- Closes the rear end of a drilling rig's welded frame and gives a place to hook on for towing.
- Heights are from the floor, widths from the centreline.
- Two frame rails, 20 mm thick, end against its front face, with inner faces at ±220 mm.
- Side skirts stand at ±488 mm (inner faces). Their lower edge at the tail is at 370 mm.
- The tail deck's underside is at 600 mm.
- Towing: 15 kN straight back, which covers rolling drag and a 1 in 8 slope for 6,500 kg with the tracks free.
- It may scrape rock when the rig reverses. One per rig, 60 a year.

A flat plate that fills the frame's end does both jobs, so I cut it from 20 mm S355 by laser: 976 mm wide and 230 mm high. It meets the skirts, the deck and both rails along straight edges that are easy to weld.

For towing, two upright slots, each 45 mm wide and 70 mm high, leave a 30 mm post between them. It stands on the centreline, midway between the rails, with its middle 460 mm above the floor. The slots leave 55 mm of plate below and 105 mm above.

The plate lies square to the pull, so in a single hole a hook would hang by its tip. The post takes a standard 6.5 t bow shackle instead, whose jaw is about 36 mm wide. The shackle's two eyes, about 53 mm across, go in through the slots, and its pin goes across behind the post, where the frame is open from below. The hook or sling then pulls on the bow. The shackle comes with the towing rope and is taken off afterwards, so nothing stands out to catch on rock. Over its 70 mm the post sees 15 kN × 70 mm / 4 = 0.26 kNm, or about 130 MPa.

Taken as a simple beam between the rails, the plate sees 15 kN × 440 mm / 4 = 1.65 kNm. Across the slots 160 mm of height remains, and the stress is about 155 MPa. The deck weld helps further. It isn't meant for dragging the rig with locked tracks.

The model, in FreeCAD:

```python
"""Tail wall, drawn flat: x is the width from the centreline, y the height from the floor, and z runs to the rear."""

import FreeCAD as App
import Part
from FreeCAD import Vector

HALF = 500  # half the width over the tracks
DECK = 612
DECK_T = 12
SKIRT_T = 12
INNER = HALF - SKIRT_T
WALL_T = 20
TAIL_RISE = 370


def window(plate, x0, x1, y0, y1, r):
    """Cuts right through a plate."""
    opening = Part.makeBox(x1 - x0, y1 - y0, 600, Vector(x0, y0, -300))
    corners = [e for e in opening.Edges if e.BoundBox.ZLength > 1]
    return plate.cut(opening.makeFillet(r, corners))


DECK_LOW = DECK - DECK_T


def make_tail_wall():
    part = Part.makeBox(2 * INNER, DECK_LOW - TAIL_RISE, WALL_T, Vector(-INNER, TAIL_RISE, 0))
    for x in (-60, 15):  # the post between them takes a towing shackle
        part = window(part, x, x + 45, 425, 495, 15)
    return part


result = make_tail_wall()
Part.show(result)
```
